- When the conduit opening in the roof of an outdoor cabinet is unused, a cap and gasket cover it. This part pulls the cap down from inside.
- Datum: the centre of the opening, on the underside of the roof.
- Opening 68 mm in diameter. The roof round it is pressed upward, so flat metal begins only at 83 mm diameter.
- A fixed M5 stud comes down from the cap on the centre line and ends 13 mm below the underside.
- Four 4 mm studs stand on a 76.2 mm square round the centre. The part is turned onto the M5 stud by hand and must pass between them.
- Pull: up to 200 N, hand tight.
- Damp air inside the cabinet.
- Quantity: 6,000 a year.

The clamp has to span 83 mm and still turn inside the four studs, whose inner sides lie 51.9 mm from the centre. At 92 mm long and 17 wide its corners sweep a radius of 46.8, and each end has 4.5 mm of flat roof to bear on.

A flat strip of 1.5 mm steel would bend under 200 N: about 4.4 N m on a section modulus of 4.5 mm3 is near 970 MPa. Folded into a channel 8 mm high, the same sheet sees about 100 MPa at the thread.

The channel's edges bear on the roof. The web lies below them and has a drawn collar, which gives the M5 thread 2.8 mm of depth without a separate nut. A progressive die pierces, forms and parts the piece from galvanised strip, and powder follows with the thread masked.

The model, in CadQuery:

```python
"""Closure clamp, drawn upside down: z = 0 is the underside of the roof, and +z points down into the cabinet."""

import cadquery as cq

SHEET, BEND_R = 1.5, 1.5
COLLAR_H = 1.3
CLAMP_STUD = 5
CLAMP_L, CLAMP_W, CLAMP_H = 92, 17, 8

BASED = (True, True, False)

inside = (
    cq.Workplane("XY")
    .box(CLAMP_L, CLAMP_W - 2 * SHEET, CLAMP_H - SHEET, centered=BASED)
    .edges("|X and >Z")
    .fillet(BEND_R)
)

clamp = (
    cq.Workplane("XY")
    .box(CLAMP_L, CLAMP_W, CLAMP_H, centered=BASED)
    .edges("|X and >Z")
    .fillet(BEND_R + SHEET)
    .cut(inside)
)

collar = (
    cq.Workplane("XY", origin=(0, 0, CLAMP_H))
    .circle((CLAMP_STUD + SHEET) / 2)
    .extrude(COLLAR_H)
)
stud_hole = (
    cq.Workplane("XY", origin=(0, 0, CLAMP_H - SHEET))
    .circle(CLAMP_STUD / 2)
    .extrude(SHEET + COLLAR_H)
)

result = clamp.union(collar).cut(stud_hole)
```
